- Turns a motor's steady rotation into the blink of two eyelids, through one pin that both links share.
- Datum: the motor shaft's axis.
- Shaft: 6 mm with a flat, about 2 N m, always turning the same way.
- Each lid has a 30 mm lever and must swing 60 degrees.
- The pin has a 3.97 mm shank that reaches 7.5 mm behind the links.
- Between the rear link and the motor's bracket there are 14.3 mm along the shaft. The heads of the motor's four M4 screws stand 4 mm into that space, 16 mm from the axis.
- It must come off the shaft for service.
- Warm, damp air inside a head.
- Yearly need: 40.

A lever of 30 mm that swings 30 degrees to each side of its middle needs a throw of 30 x sin 30 = 15 mm, so the pin sits 15 mm from the shaft. At 2 N m it carries about 130 N, which S235 bears easily.

The crank's outline is laser-cut from 8 mm plate. That thickness takes almost the whole of the pin's free shank, for gluing, and leaves 6 mm to the bracket, and 2 mm to the heads of the motor's screws, with 0.3 mm in front.

The holes for shaft and pin are drilled, and reamed to 6 H7 and 4 H7: the pin has only 0.03 mm of room, which a laser can't hold in plate this thick. Zinc plating keeps the damp off the crank's outside; it goes on before the reaming, so that it doesn't tighten the holes. That leaves them bare inside: glue seals the pin's hole, and grease on the shaft, put on before the crank, keeps the two from rusting together.

The outline is 32 x 20 mm with 4 mm corners. The 20 mm width leaves 7 mm of metal beside the bore, enough for an M4 set screw 6 mm long. It enters from the side at mid-thickness and presses on the shaft's flat. Loosened, it frees the crank.

The part in CadQuery (millimetres):

```python
"""Eye crank."""

import math
import cadquery as cq

LID_LEVER = 30
LID_SWING = 60
SPINDLE_D = 4
EYE_CRANK_T = 8
BLINK_THROW = LID_LEVER * math.sin(math.radians(LID_SWING / 2))

crank = (
    cq.Workplane("XY", origin=(-10, 0, 0))
    .box(10 + BLINK_THROW + 7, 20, EYE_CRANK_T, centered=(False, True, False))
    .edges("|Z")
    .fillet(4)
    .faces(">Z")
    .workplane(origin=(0, 0, 0))
    .hole(6)
    .faces(">Z")
    .workplane(origin=(BLINK_THROW, 0, 0))
    .hole(SPINDLE_D)
)

screw_hole = cq.Workplane("XZ", origin=(0, 0, EYE_CRANK_T / 2)).circle(2).extrude(-10)

result = crank.cut(screw_hole)
```
